- Links a hydraulic cylinder's rod to the coupler of a compact loader.
- Take the pin's centre as datum. The pin is 7/8 in (22.2 mm) and square to the rod.
- The coupler's two plates stand 32 mm apart, with a clear radius of 25 mm round the pin.
- Rod: C45, 22 mm across. Its end tapers at 45 degrees from 26 mm to 20 mm from the datum, down to a 9.9 mm pilot that ends at 17 mm.
- Push 23.6 kN, pull 15.7 kN; surges reach 35.3 and 23.6 kN.
- About 50 small swings a day, in mud and grit.
- There is no budget for dies, at 2,000 pieces a year.

A forging would need a die, so I turn and bore a plain ring from S355 bar and weld it to the rod.

The ring is 40 mm across, which meets the foot of the rod's taper and stays inside the 25 mm radius. At 30 mm wide it has 1 mm a side between the plates. The hole is 22.6 mm, about 0.4 mm over the pin, and leaves 8.7 mm of wall. In a surge pull, 23.6 kN on two walls of about 255 mm² gives 46 MPa. The working push bears on the hole with about 38 MPa; with so few swings I leave out a bush.

A socket 10 mm across and 3 mm deep takes the rod's pilot and holds it in line for welding. There are still 5.7 mm of steel between its floor and the pin hole. The outer edges are rounded 3 mm and the hole is chamfered 1 mm.

The part in CadQuery (millimetres):

```python
"""Rod eye. The pin lies along z, and the rod comes from +x."""

import cadquery as cq

EYE_SOCKET_D, EYE_SOCKET_L = 10, 3
EYE_D, EYE_W, EYE_ROUND = 40, 30, 3
EYE_HOLE, EYE_CHAMFER = 22.6, 1  # for a 7/8 in pin

eye = (
    cq.Workplane("XY")
    .workplane(offset=-EYE_W / 2)
    .circle(EYE_D / 2)
    .circle(EYE_HOLE / 2)
    .extrude(EYE_W)
    .edges(cq.selectors.RadiusNthSelector(0))
    .chamfer(EYE_CHAMFER)
    .edges(cq.selectors.RadiusNthSelector(-1))
    .fillet(EYE_ROUND)
)

socket = (
    cq.Workplane("YZ")
    .workplane(offset=EYE_D / 2 - EYE_SOCKET_L)
    .circle(EYE_SOCKET_D / 2)
    .extrude(EYE_D)
)

result = eye.cut(socket)
```
